This part joins a fraction valve to the foot of a vertical lifting rod, so that the valve's outlet hangs exactly below the rod.

Datum: the rod's axis, x right, y rear; z 0 is the rod's lower end.

- Rod: 8 mm; a seat for an M3 set screw faces −x at z 5.
- The top face, at z 9.9, is the upper travel stop.
- The valve hangs on a flat strap, 18 wide, whose front face is at y 12 and whose top is at z −24.1. Two M3 screws come from the rear at x ±4, z −31.1.
- A sensor flag sits on a face at y 8, with M2 screws at x −5, z −6.1 and −13.1.
- A neighbouring tool begins at x 16.
- Load: 0.5 kg payload and a 60 g valve, moved at 300 mm/s.
- 300 a year.

Rod, strap and flag must keep their places to one another, so one block milled from 6061 aluminium holds all three. It is light enough for a moving rod.

The upper part has a blind bore of 8.02 mm, 9.9 mm deep. The rod's end stands on its floor, which fixes the height. An M3 set screw from the left enters the rod's seat and fixes the angle. That side is 11 mm from the axis for a longer thread, while the right side stays at 8 mm and leaves 8 mm to the neighbouring tool.

The rear face is stepped. Above, it lies at y 8 for the flag. The foot below stands out to y 12 and takes the strap on two M3 threads, 7 mm deep. The foot's top lies level with the strap's top, so the flag's screws stay free.

Two set-ups make the block, and the cross holes follow in a jig. Tumbling breaks the edges.

The part in CadQuery (millimetres):

```python
"""Valve holder. The rod's axis is x 0, y 0, but heights count from the machine's zero: the rod's lower end is at z 409.11."""

import math
import cadquery as cq


def grid(us, vs):
    return [(u, v) for u in us for v in vs]


def pair(middle, apart):
    return (middle - apart / 2, middle + apart / 2)


PITCH = {2: 0.4, 3: 0.5}
MODULE = 0.5
SOLENOID_PORT = 12
ROD_XS = (-345, -321)
ROD_Y = 68
ROD_D = 8
ROD_LENGTH = 250
ROD_SEAT = ROD_D + 0.02
SHAFT_Z = 454
RACK_PITCH_Z = math.pi * MODULE
ROD_MIDDLE = SHAFT_Z + 51 * RACK_PITCH_Z
ROD_Z = pair(ROD_MIDDLE, ROD_LENGTH)
HOLDER_Z = (385, 419)
HOLDER_HALF = 8
Z_FLAG_HOLES = grid([-5], (396, 403))
STRAP_FRONT = ROD_Y + SOLENOID_PORT
HOLDER_FOOT = 371
VALVE_HOLDER_SCREWS = grid(pair(ROD_XS[0], 8), [(HOLDER_FOOT + HOLDER_Z[0]) / 2])
COLLAR_HEIGHT = 10
HOLDER_SET_Z = pair(ROD_MIDDLE, ROD_LENGTH - COLLAR_HEIGHT)[0]


def at_y(y, spots):
    return [(u, y, v) for u, v in spots]


def tapped(body, points, m, depth):
    """Blind threads in a rear face, with the tap drill two pitches deeper."""
    drill = round(m - PITCH[m], 1)
    drill_depth = depth + 2 * PITCH[m]
    tool = (
        cq.Workplane("XY")
        .polyline([
            (0, 0),
            (m / 2, 0),
            (m / 2, -depth),
            (drill / 2, -depth),
            (drill / 2, -drill_depth),
            (0, -drill_depth - 0.3 * drill),
        ])
        .close()
        .revolve(360, (0, 0, 0), (0, 1, 0))
    )
    for point in points:
        body = body.cut(tool.translate(point))
    return body


xs, rear = (-11, HOLDER_HALF), STRAP_FRONT - ROD_Y

holder = (
    cq.Workplane("YZ", origin=(xs[0], 0, 0))
    .polyline([
        (-HOLDER_HALF, HOLDER_FOOT),
        (rear, HOLDER_FOOT),
        (rear, HOLDER_Z[0]),
        (HOLDER_HALF, HOLDER_Z[0]),
        (HOLDER_HALF, HOLDER_Z[1]),
        (-HOLDER_HALF, HOLDER_Z[1]),
    ])
    .close()
    .extrude(xs[1] - xs[0])
)

# the rod's seat, with a lead-in chamfer
rod = cq.Workplane("XY", origin=(0, 0, ROD_Z[0])).circle(ROD_SEAT / 2).extrude(HOLDER_Z[1] - ROD_Z[0])
holder = holder.cut(rod).faces(">Z").edges("%CIRCLE").chamfer(0.3)

# the set screw on the rod's flat
set_screw = cq.Workplane("YZ", origin=(xs[0], 0, HOLDER_SET_Z)).circle(3 / 2).extrude(abs(xs[0]))
holder = holder.cut(set_screw)

holder = tapped(holder, at_y(HOLDER_HALF, Z_FLAG_HOLES), 2, 4.8)
holder = tapped(holder, at_y(rear, [(x - ROD_XS[0], z) for x, z in VALVE_HOLDER_SCREWS]), 3, 7)

result = holder
```
